The floor and rear socket panel of a 2.7 kg benchtop pump are wanted, 1,500 a year, with X across from the middle, Y rearward and Z up from the bench. They close a housing open at Z 8 over 221.4 mm and Y -142.8 to 39.7, fixed by M3 at (0 and ±102, -134), on bosses ending at Z 9.2, and through the rear wall at X -50, 16, 82, Z 40; feet go at (±95, -120 and 27). A circuit board, underside at Z 14, has M3 holes at X -58 and 64, Y -40.8, and X -58, -17, 23 and 64, Y 12.2, and facing rearward at (X, Z) are a D-sub (-38, 21.9), USB 12 x 11 (-7, 21.1), two links 12.4 x 6.4 (10.5 and 26.5, 18.8), a 6 mm jack (44, 18.1), supply 9 x 11 (60, 21.1) and an upright 19 x 12.7 snap-in switch (78, 23.5); warm air must escape.

Board and sockets must line up with their holes, so floor and panel are one piece: 1.2 mm DC01 steel, laser-cut, bent once and zinc plated. At that thickness the floor lies flush with the housing's rim when it rests on the bosses.

The floor is 219 mm wide, which leaves 1.2 mm each side. The panel rises to Z 45, so that the upper screws at Z 40 have metal around them.

Sheet this thin holds too little thread. Thirteen 4.2 mm holes therefore take clinched nuts and standoffs: four for the feet, three for the panel screws and six for the board.

The cut-outs for USB, links, jack and supply clear their sockets by 0.4 mm all round. The D-sub has the standard height of 11.4 mm. Eight slots in the floor and two high in the panel, each 30 x 3 mm, let air rise through. All are cut in the flat before bending.

The model, in build123d:

```python
"""Base."""

from build123d import *

RIM = 8
SHEET_T, BASE_W, BASE_FRONT, PANEL_Y, PANEL_TOP = 1.2, 219, -142.2, 38.9, 45
BASE_SCREWS = [(x, -134) for x in (-102, 0, 102)]
PANEL_SCREWS = [(x, 40) for x in (-50, 16, 82)]
FEET = [(x, y) for x in (-95, 95) for y in (-120, 27)]
VENTS, VENT = [(x + 7 * k, y) for x, y in ((-90, -5), (-10, -70)) for k in range(4)], (30, 3)
PANEL_VENTS = [(x, 30.5) for x in (12, 46)]  # for warm air and the buzzer
INSERT_D, STANDOFF_H = 4.2, 6
BOARD_T = 1.6
SWITCH_AT, SWITCH_HOLE = (78, 23.5), (12.9, 19.2)
MAIN_SIZE = (134, 84)
MAIN_AT = (3, PANEL_Y - SHEET_T - 0.5 - MAIN_SIZE[1] / 2)
MAIN_HOLES = [(x, 17) for x in (-61, -20, 20, 61)] + [(x, -36) for x in (-61, 61)]
PORT_X = {"io": -41, "usb": -10, "link in": 7.5, "link out": 23.5, "foot": 41, "power": 57}
PORT_CUT = {"io": (40, 11.4, 6.3), "usb": (12.8, 11.8, 5.5), "link in": (13.2, 7.2, 3.2), "link out": (13.2, 7.2, 3.2), "foot": (6.8, 6.8, 2.5), "power": (9.8, 11.8, 5.5)}  # width, height, middle above the board; the D-sub's height is the standard one for a DA-15 mounted from behind
CLEAR = {3: 3.4, 4: 4.5}


def bent(points, t, r):
    """The section of a bent sheet about its middle line."""
    with BuildSketch() as section:
        with BuildLine():
            FilletPolyline(*points, radius=r + t / 2)
        trace(line_width=t)
    return section.sketch


def port_cuts():
    """Each port's cut-out in the panel: x, z, width, height."""
    return [(MAIN_AT[0] + PORT_X[port], RIM + STANDOFF_H + BOARD_T + up, w, h) for port, (w, h, up) in PORT_CUT.items()]


def base_line():
    """The middle line (y, z) of floor and port panel."""
    y, z = PANEL_Y - SHEET_T / 2, RIM + SHEET_T / 2
    return [(BASE_FRONT, z), (y, z), (y, PANEL_TOP)]


with BuildPart() as base:
    extrude(Plane.YZ * bent(base_line(), SHEET_T, SHEET_T), amount=BASE_W / 2, both=True)
    fillet(base.edges().filter_by(Axis.Z).group_by(Axis.Y)[0] + base.edges().filter_by(Axis.Y).group_by(Axis.Z)[-1], 2)
    with BuildSketch(Plane.XY.offset(RIM)):
        with Locations(*BASE_SCREWS):
            Circle(CLEAR[3] / 2)
        with Locations(*FEET, *[(MAIN_AT[0] + x, MAIN_AT[1] + y) for x, y in MAIN_HOLES]):
            Circle(INSERT_D / 2)
        with Locations(*VENTS):
            SlotOverall(*VENT, rotation=90)
    extrude(amount=SHEET_T, mode=Mode.SUBTRACT)
    with BuildSketch(Plane.XZ.offset(-PANEL_Y)):
        for x, z, w, h in port_cuts():
            with Locations((x, z)):
                Circle(w / 2) if w == h else RectangleRounded(w, h, 0.6)
        with Locations(*PANEL_VENTS):
            SlotOverall(*VENT)
        with Locations(SWITCH_AT):
            Rectangle(*SWITCH_HOLE)
        with Locations(*PANEL_SCREWS):
            Circle(INSERT_D / 2)
    extrude(amount=SHEET_T, mode=Mode.SUBTRACT)

result = base.part
```
